Four fingers pull on this covering to close a pair of pruning shears, with up to 300 N centred 100 mm from the pivot, in gloves, rain and sap. Measured along x from the pivot, the aluminium lever beneath leaves its head near x = 30 and ends near x = 146; its width in the pulling direction is 8.5 mm at x = 90, 6.5 mm at x = 102 and 7.7 mm at x = 114, and its depth is 16 mm at x = 60, less toward the tail. Near the head a thumb latch swings over the lever: its round end, 4 mm in radius, stops at x = 24.9 and 15.5 mm to the fingers' side of the pivot, 7.5 to 9 mm above the lever's mid-plane, and must not touch the covering. The end of the head, 14 mm deep, reaches x = 38 and sits in the covering's mouth. It carries the lug that stops the latch, 5.4 mm across at x = 31.2 and 15.5 mm to the fingers' side, 8.6 mm above the mid-plane at its top, and the seat of the opening spring, 6.6 mm across at x = 35.5, which faces the other handle from 6.3 mm to the fingers' side. The lug's front and the spring's seat must stay bare. Yearly need: 50,000.

The fingers need places to sit and a stop in front of them. Three low ridges, near x = 66, 84 and 117, part four shallow hollows. Ahead of them the outer side rises about 11 mm into a shoulder, which keeps the first finger away from the jaws.

The material is soft PVC, moulded over the lever with a skin of mostly 1.5 mm. The metal narrows to 6.5 mm at x = 102 and widens again behind, so the skin is keyed along its length and does not depend on its bond alone.

The grip is 19 mm deep where the first fingers pull and slims toward the tail, where the little finger closes round it. Its front end is cut on a slant that passes the latch's round end with about 0.45 mm to spare. The gap is small, so the mould has to shut on the metal at a definite line there.

The part in CadQuery (millimetres):

```python
"""Finger grip. The origin is on the pivot's axis, 2 mm above the lever's mid-plane; the fingers' side is -y."""

import math
import cadquery as cq


def polar(radius, angle, centre=(0, 0)):
    return centre[0] + radius * math.cos(math.radians(angle)), centre[1] + radius * math.sin(math.radians(angle))


parting, head_half, draft_angle, edge_r = -2, 7, 3, 2
head_top = parting + head_half
flank_end, flank_angle = (27.6, -23.6), 158.7  # the finger handle's straight outer side
finger_rear = [(*flank_end, 2.5), (37.8, -12.2, 4), (37.8, -8.1, 2.5), (28.5, -8.1, 4)]
finger_head = [(*polar(10, flank_angle, flank_end), 2.5), *finger_rear]  # the end of the head that sits in the grip's mouth
skin = 1.5
core_start = head_half - 0.35  # the half height at which a grip's core begins, inside the head
finger_rows = [(24.5, -24.3, 36, -6.6, 9.5, 1), (28.7, -25.4, 38.8, -6.5, 9.5, 1), (32.7, -24.2, 41.5, -5.6, 9.5, 0.9), (37.3, -20.3, 45, -4.4, 9.5, 0.8),
               (44, -16.4, 49.5, -3.2, 9.5, 0.75), (51.5, -14.7, 55, -2.1, 9.5, 0.7), (59, -14.8, 61.5, -1.4, 9.5, 0.7), (66, -15.1, 67, -1, 9.5, 0.7),
               (72, -13.6, 72.5, -0.8, 9.5, 0.7), (78, -12.4, 78, -0.8, 9.4, 0.7), (84, -12.9, 84, -0.9, 9.2, 0.7), (90, -12.7, 90, -1.2, 9, 0.7),
               (96, -11.4, 96, -1.6, 8.8, 0.7), (102, -11.6, 102, -2.1, 8.5, 0.7), (108, -13.3, 108.5, -2.9, 8.2, 0.7), (114, -14.5, 115, -3.8, 8, 0.7),
               (120, -14.5, 121, -4.9, 7.7, 0.7), (126, -14, 127.5, -6.2, 7.4, 0.7), (132, -15.1, 134, -8.2, 7, 0.7), (138, -17.8, 140.5, -11, 6.5, 0.65),
               (143, -19.9, 145.7, -14.5, 5.4, 0.6)]
spring_x = 35.5
spring_from = -6.3
peg_d = 4
peg_length = 4
boss_d = 6.6
latch_at = (18, -6.7)
latch_off = 17
tail_at = 11.2
tail_angle = -69
tail_off = polar(tail_at, tail_angle + latch_off, latch_at)
lug_at, lug_r, lug_top = polar(6.3, 0, tail_off), 2.7, 6.6  # the latch's round end stops on a lug of the forging in the grip's mouth


def rounded(corners):
    """A closed outline through corners (x, y, radius)."""
    outline = cq.Workplane("XY")
    for k, (x, y, radius) in enumerate(corners):
        corner = cq.Vector(x, y)
        before = (cq.Vector(*corners[k - 1][:2]) - corner).normalized()
        after = (cq.Vector(*corners[(k + 1) % len(corners)][:2]) - corner).normalized()
        half_angle = before.getAngle(after) / 2
        start = corner + before * (radius / math.tan(half_angle))
        outline = outline.lineTo(start.x, start.y) if k else outline.moveTo(start.x, start.y)
        if radius:
            middle = corner + (before + after).normalized() * (radius / math.sin(half_angle) - radius)
            end = corner + after * (radius / math.tan(half_angle))
            outline = outline.threePointArc((middle.x, middle.y), (end.x, end.y))
    return outline.close()


def section(middle, across, half, high, full):
    """A handle's cross-section: four curves from the parting, where they lean for draft, to the crown."""

    def quarter(edge, up):
        lean = math.copysign(0.09 * full * high, edge)
        return [(edge, 0), (edge - lean, full * up), (full * (edge - lean), up), (0, up)]

    plane = cq.Plane(origin=middle, xDir=across, normal=across.cross(cq.Vector(0, 0, 1)))
    return (
        cq.Workplane(plane)
        .bezier(quarter(half, high))
        .bezier(quarter(-half, high)[::-1])
        .bezier(quarter(-half, -high))
        .bezier(quarter(half, -high)[::-1])
        .wire()
        .val()
    )


def lever(rows, inset=0):
    """A smooth body through the rows, with a round tail; with an inset, the core under a skin that thick."""
    sections = []
    outers, inners = ([cq.Vector(*row[k:k + 2], parting) for row in rows] for k in (0, 2))
    for k, (high, full) in enumerate(row[4:] for row in rows):
        across = (outers[k] - inners[k]).normalized()
        slant = [(edge[min(k + 1, len(rows) - 1)] - edge[max(k - 1, 0)]).normalized().cross(across).Length for edge in (outers, inners)]
        gap = high - core_start if inset and not k else inset
        outer, inner = outers[k] - across * (gap / slant[0]), inners[k] + across * (gap / slant[1])
        middle, half = (outer + inner) * 0.5, (outer - inner).Length / 2
        sections.append(section(middle, across, half, high - gap, full))
    along = across.cross(cq.Vector(0, 0, across.y)).normalized()
    for size in (0.8, 0.5, 0.2):
        sections.append(section(middle + along * (half * math.sqrt(1 - size**2)), across, half * size, (high - inset) * size, full))
    return cq.Workplane(obj=cq.Solid.makeLoft(sections))


# the forging's head, drafted both ways from the parting
head = (
    rounded(finger_head)
    .extrude(head_half, taper=draft_angle)
    .faces(">Z")
    .edges()
    .fillet(edge_r)
    .mirror("XY", union=True)
    .translate((0, 0, parting))
)

# the spring's seat, with the peg that points into the spring
peg = (
    rounded([(0, -4, 0), (boss_d / 2, -4, 0), (boss_d / 2, -0.15, 0.5), (peg_d / 2, 0.05, 0), (peg_d / 2 - 0.5, peg_length, 1.2), (0, peg_length, 0)])
    .revolve(360, (0, 0, 0), (0, 1, 0))
    .rotate((0, 0, 0), (0, 1, 0), 90)
    .translate((spring_x, spring_from, parting))
)

latch_lug = (
    cq.Workplane("XY", origin=(*lug_at, head_top - 1))
    .circle(lug_r)
    .extrude(lug_top - head_top + 1, taper=5)
    .faces(">Z")
    .edges()
    .fillet(0.6)
)

finger_forging = head.union(lever(finger_rows, skin)).union(peg).union(latch_lug)

grip = lever(finger_rows).cut(finger_forging)

result = grip
```
